We need the top cover of a rack power unit, removable for repair. Take the datum at the middle of the unit's underside, at the rack face: x right, y back, z up, mm. Nothing may rise above z 86.1.

It drops between sides whose inner faces are at x ±220 and a rear wall whose inner face is at y 244. M3 screws enter from outside at z 77.6: sides y 50/108/200, rear x −160/−40/40/160.

Parts below end at z 85.1 and take flush M3 screws from above: x 23.65/106.95/124.35/207.65, y 193; −104/0, y −1.5; 14.95/115.65/216.35, y 4. Wall tabs, 8 × 1, rise at x 16.65/113.95/117.35/214.65, y 22/120.

The front panel, x −175.5 to 14, has its face at y −10. Its tongues, 20 × 1.5, at x −136.5/−72/−30 must be backed against a 100 N push. Indoor use; 4,000 a year.

The space from z 85.1 to 86.1 settles the sheet at 1 mm. I use galvanised steel, turret-punched, folded and powder coated, with threads and screw seats masked so that the screws earth it.

The plate is 439.4 wide, 0.3 short of each side and of the rear wall. Ten separate tabs, 20 wide and 14 deep, carry the side and rear screws, and their outer faces are in line with the plate's edges, which keeps the slits beside them open. Tabs that reached the sides would measure 440 across, and 0.08 mm of powder on each would make them 0.16 too wide to drop in; the rear tabs would bind on the rear wall in the same way. With a gap of 0.1, powder would leave only 0.02 mm clear; with 0.3 it leaves 0.22 mm, and the screws then draw the walls up to the tabs. Slits of 1.5 mm beside each tab keep its bend from tearing the plate. Drawn M3 collars give 2 mm of thread.

At the front the plate steps out to y −10 over the panel. Three notches, 21 wide, leave an edge 0.3 mm behind the tongues. A push of 100 N on one tongue then bears on 20 × 1 mm, or 5 MPa, instead of bending the panel's top further back.

Screws from above are countersunk 0.7 deep and lie flush.

The model, in CadQuery:

```python
"""Lid."""

import cadquery as cq

DOWN = (0, 0, -1)
FRONT = (0, -1, 0)
WIDTH, HEIGHT, DEPTH = 442, 86.1, 255
SHEET = 1
PANEL_SHEET = 1.5
RELIEF = 1.5  # a slit at each end of a flange
GAP = 0.3  # from the walls to the plate's edges and the tabs, with room for powder
PANEL_LEFT, PANEL_RIGHT, PANEL_Y = -175.5, 14, -10
SIDE = WIDTH / 2
REAR = PANEL_Y + DEPTH
INSIDE = SIDE - SHEET
LID_TABS_Y, LID_TABS_X, LID_TAB_W, FLANGE, SCREW_IN = (50, 108, 200), (-160, -40, 40, 160), 20, 14, 8.5
PANEL_TONGUES_X = (-136.5, -72, -30)
PANEL_TONGUE_W = 20
PANEL_TABS_X = (-104, 0)
COUNTERSINK = {3: (5.6, 0.7), 4: (7.3, 1.4)}  # across and deep, for undercut heads
COLLAR = {3: 1, 4: 1.1}  # height of a tapped collar
MODULE_W = 95.5
BAY_X = (65.3, 166)
BAY_PLAY = 0.4
BAY_HALF = MODULE_W / 2 + BAY_PLAY
BAY_POST, POSTS_X = (4.6, 8), [BAY_X[0] + (i - 0.5) * (BAY_X[1] - BAY_X[0]) for i in range(3)]
WALL_TABS_Y = (22, 120)
WALL_SLOT = (1.4, 8.4)
LUG_HOLE = 6.5
FOOT_Y = 193

WALL_SCREWS_X = [x + s * (BAY_HALF - LUG_HOLE) for x in BAY_X for s in (-1, 1)]
WALL_SLOTS = [(x + s * (BAY_HALF + SHEET / 2), y) for x in BAY_X for s in (-1, 1) for y in WALL_TABS_Y]
PANEL_LID_SEATS = [(x, PANEL_Y + SCREW_IN) for x in PANEL_TABS_X]
POST_LID_SEATS = [(x, BAY_POST[1] / 2) for x in POSTS_X]
LID_SIDE_SEATS = [(y, HEIGHT - SCREW_IN) for y in LID_TABS_Y]
LID_REAR_SEATS = [(x, HEIGHT - SCREW_IN) for x in LID_TABS_X]
LID_TOP_SEATS = [(x, FOOT_Y) for x in WALL_SCREWS_X]


def flange(body, corner, back, up, width, height, t=SHEET):
    """Edge flange with bend reliefs; corner is the middle of its outside edge."""
    plane, root = cq.Plane(corner, xDir=back, normal=cq.Vector(back).cross(cq.Vector(up))), 2 * t + 1
    relief = cq.Workplane(plane).box(root, t, width + 2 * RELIEF, centered=(False, False, True))
    # inside radius of one thickness
    strip = (
        cq.Workplane(plane)
        .moveTo(root, 0)
        .lineTo(2 * t, 0)
        .tangentArcPoint((0, 2 * t), relative=False)
        .lineTo(0, height)
        .lineTo(t, height)
        .lineTo(t, 2 * t)
        .tangentArcPoint((2 * t, t), relative=False)
        .lineTo(root, t)
        .close()
        .extrude(width / 2, both=True)
    )
    return body.cut(relief).union(strip)


def collars(body, face, seats, inward, d=3, t=SHEET):
    """Tapped collars, drawn inward from the outside face of a sheet."""
    depth = inward * (t + COLLAR[d])
    posts = face.pushPoints(seats).circle((d + t) / 2).extrude(depth)
    holes = face.pushPoints(seats).circle(d / 2).extrude(depth)
    return body.union(posts).cut(holes)


def countersinks(body, seats, d=3, t=SHEET):
    across, deep = COUNTERSINK[d]
    return (
        body.faces(">Z")
        .workplane(origin=(0, 0, HEIGHT))
        .pushPoints(seats)
        .cskHole(across - 2 * deep, across, 90, depth=t)
    )


edge, end = INSIDE - GAP, REAR - SHEET - GAP
top = cq.Workplane("XY", origin=(0, 0, HEIGHT - SHEET))
lid = (
    top.polyline([(-edge, 0), (PANEL_LEFT, 0), (PANEL_LEFT, PANEL_Y), (PANEL_RIGHT, PANEL_Y), (PANEL_RIGHT, 0), (edge, 0), (edge, end), (-edge, end)])
    .close()
    .extrude(SHEET)
)
lid = lid.cut(top.pushPoints(WALL_SLOTS).rect(*WALL_SLOT).extrude(SHEET))
lid = lid.cut(
    top.pushPoints([(x, PANEL_Y) for x in PANEL_TONGUES_X])
    .rect(PANEL_TONGUE_W + 1, 2 * (PANEL_SHEET + 0.3))  # the panel's tongues bear here
    .extrude(SHEET)
)

for side in (-1, 1):
    for y in LID_TABS_Y:
        lid = flange(lid, (side * edge, y, HEIGHT), (-side, 0, 0), DOWN, LID_TAB_W, FLANGE)
for x in LID_TABS_X:
    lid = flange(lid, (x, end, HEIGHT), FRONT, DOWN, LID_TAB_W, FLANGE)

for side in (-1, 1):
    lid = collars(lid, cq.Workplane("YZ", origin=(side * edge, 0, 0)), LID_SIDE_SEATS, -side)
lid = collars(lid, cq.Workplane("XZ", origin=(0, end, 0)), LID_REAR_SEATS, 1)
lid = countersinks(lid, LID_TOP_SEATS + PANEL_LID_SEATS + POST_LID_SEATS)

result = lid
```
